- Upright plate on the middle line of an aircraft's belly. It carries the push of the rear launch pin into the fuselage frames.
- Datum: wing trailing edge; y forward, z up.
- Frames of 4 mm plywood face it at y = −151 and y = 2.
- A tray lies on top, underside at z = −118.
- The belly's inner face falls from about z = −145 at the rear to −182 at the front.
- A pin fitting on the belly has two cheeks, 4.3 mm apart, from y = −141 to −79 and about 18 mm high. Its sole is 3 mm thick back from y = −77 and 1.2 mm ahead of it.
- Load: up to 900 N forward at the pin, y = −110, z = −177.
- Everything round it is bonded. 200 a year.

The push arrives 59 mm below the tray, so the plate must take it in shear and also stop the pin from tipping. I laser-cut it from 4 mm birch plywood, which bonds well to the frames and is light.

It stands between the two cheeks. About 62 × 15 mm on each side is glued, so the straight push of 900 N makes 0.5 MPa in the joint. The pin is also 31 mm below the middle of the glue, and these 28 N m raise it to about 1.6 MPa at the corners if the cheeks take them alone. Birch plywood stands about 2.5 MPa between its plies, so the joint holds. A tab 20 mm high at each end enters the frames at z = −130. The pin pulls 47 mm below them, 42 N m, which the ends resist as a pair of about 280 N over their 153 mm spacing. That is 3.5 MPa across a tab, before the glue along the tray helps.

The lower edge follows the belly and steps where the fitting's sole gets thinner. A window of 46 × 24 mm lightens the deep front part, ahead of the cheeks, and leaves 14 mm under the tray.

The part in FreeCAD (millimetres):

```python
"""Rear keel. Stands on the seam under a tray, and carries a launch lug's load into two frames.

Drawn flat: x runs forward and y up from the wing's trailing edge; z runs across, from the middle of the plate's thickness.
"""

import FreeCAD as App
import Part
from FreeCAD import Vector
from math import radians, tan

UPPER, LOWER = 1, -1
SHELL = 1.2
BOND = 0.15
PLY = 4
PRINTED = 1.2
HULL = ((-850, 24, -5, 44, 20, 2, 2), (-750, 31, -19, 45, 13, 2.1, 2.1), (-600, 38, -36, 41, 4, 2.3, 2.3), (-480, 45, -52, 36, -3, 2.7, 2.5), (-330, 60, -89, 27, -12, 3.6, 2.8),
        (-185, 75, -137, 23, -21, 4.2, 3.1), (0, 91, -183, 38, -38, 2.5, 3.2), (150, 95, -192, 62, -42, 2.3, 3.2), (320, 95, -188, 75, -40, 2.2, 3.2), (480, 94, -172, 69, -36, 2.2, 3.1),
        (620, 87, -146, 65, -27, 2.2, 2.9), (740, 74, -108, 60, -16, 2.1, 2.4), (840, 54, -55, 48, -4, 2, 2))
SEAM_DRAFT = 1.5  # of each half
LAUNCH_PINS = {"rear": (-110, -177), "front": (285, -214)}
LUG_SOLE = (21, 33)
FRAMES = {"nose": 744, "battery": 502, "wing": 320, "bolt": 2, "chute": -155, "boom": -330, "tail": -480}  # rear faces
TRAYS = {"camera": ("battery", "nose", -19, 50), "battery": ("wing", "battery", -126, 68), "avionics": ("bolt", "wing", -100, 72), "chute": ("chute", "bolt", -118, 59)}  # frames, underside, half width
KEELS = {"rear": ("chute", -130), "front": ("avionics", -162)}  # the tray above it, the height of its tabs
TAB = 20
BELLY_PAD = (245, 505)


def slope(angle):
    return tan(radians(angle))


def opening(u, v, radius):
    block = Part.makeBox(abs(u[1] - u[0]), abs(v[1] - v[0]), PLY, Vector(min(u), min(v), -PLY / 2))
    return block.makeFillet(radius, [e for e in block.Edges if e.BoundBox.ZLength > PLY / 2])


def closed(*edges):
    """A wire of these edges; the gap from each to the next is a straight line."""
    path = []
    for a, b in zip(edges, edges[1:] + edges[:1]):
        end, start = a.valueAt(a.LastParameter), b.valueAt(b.FirstParameter)
        path.append(a)
        if (end - start).Length > 1e-5:
            path.append(Part.makeLine(end, start))
    return Part.Wire(path)


def curve(points):
    spline = Part.BSplineCurve()
    spline.interpolate(Points=points, Parameters=[float(k) for k in range(len(points))])
    return spline.toShape()


def hull_row(y):
    """Half width, bottom, top, widest line and fullness at a station."""
    k = min(max(sum(r[0] <= y for r in HULL) - 1, 0), len(HULL) - 2)
    rate = lambda i, j: (HULL[min(i + 1, len(HULL) - 1)][j] - HULL[max(i - 1, 0)][j]) / (HULL[min(i + 1, len(HULL) - 1)][0] - HULL[max(i - 1, 0)][0])
    h = HULL[k + 1][0] - HULL[k][0]
    t = (y - HULL[k][0]) / h
    return [(1 + 2 * t) * (1 - t) ** 2 * HULL[k][j] + t * (1 - t) ** 2 * h * rate(k, j) + t * t * (3 - 2 * t) * HULL[k + 1][j] + t * t * (t - 1) * h * rate(k + 1, j) for j in range(1, 7)]


def hull_z(x, y, face=UPPER):
    half, bottom, top, mid, above, below = hull_row(y)
    n, reach = (above, top - mid) if face == UPPER else (below, mid - bottom)
    return mid + face * (reach - abs(x) * slope(SEAM_DRAFT)) * max(1 - abs(x / half) ** n, 0) ** (1 / n)


def hull_stations(y0, y1, step=30):
    count = max(round((y1 - y0) / step), 3)
    return [y0 + (y1 - y0) * k / count for k in range(count + 1)]


def keel_ends(name):
    rear, front, *_ = TRAYS[KEELS[name][0]]
    return FRAMES[rear] + PLY, FRAMES[front]


def backing_sole(name):
    """The ends of its thick part, the one at the frame first."""
    y0, y1 = keel_ends(name)
    return (y0 + BOND, LAUNCH_PINS[name][0] + LUG_SOLE[1]) if name == "rear" else (y1 - BOND, BELLY_PAD[0])


def keel_floor(x, y0, y1, lift):
    return curve([Vector(y, hull_z(x, y, LOWER) + SHELL + 2 * BOND + lift, 0) for y in hull_stations(y0, y1)])


name = "rear"

tray, tab_z = KEELS[name]
top, (y0, y1), step = TRAYS[tray][2], keel_ends(name), backing_sole(name)[1]
runs = ((y0, step + 0.5, 3), (step + 0.5, y1, PRINTED)) if name == "rear" else ((y0, step - 0.5, PRINTED), (step - 0.5, y1, 3))

tab_low, tab_high = tab_z - TAB / 2, tab_z + TAB / 2
rim = Part.makePolygon([
    Vector(y1, tab_low, 0), Vector(y1 + PLY, tab_low, 0), Vector(y1 + PLY, tab_high, 0), Vector(y1, tab_high, 0),
    Vector(y1, top, 0), Vector(y0, top, 0),
    Vector(y0, tab_high, 0), Vector(y0 - PLY, tab_high, 0), Vector(y0 - PLY, tab_low, 0), Vector(y0, tab_low, 0),
])
profile = Part.Face(closed(*(keel_floor(PLY / 2, *run) for run in runs), *rim.Edges))
keel = profile.extrude(Vector(0, 0, PLY / 2)).fuse(profile.extrude(Vector(0, 0, -PLY / 2))).removeSplitter()
for u in (((-60, -14),) if name == "rear" else ((24, 112), (128, 216))):
    keel = keel.cut(opening(u, (-156 if name == "rear" else -168, top - 14), 11))

result = keel
Part.show(result)
```
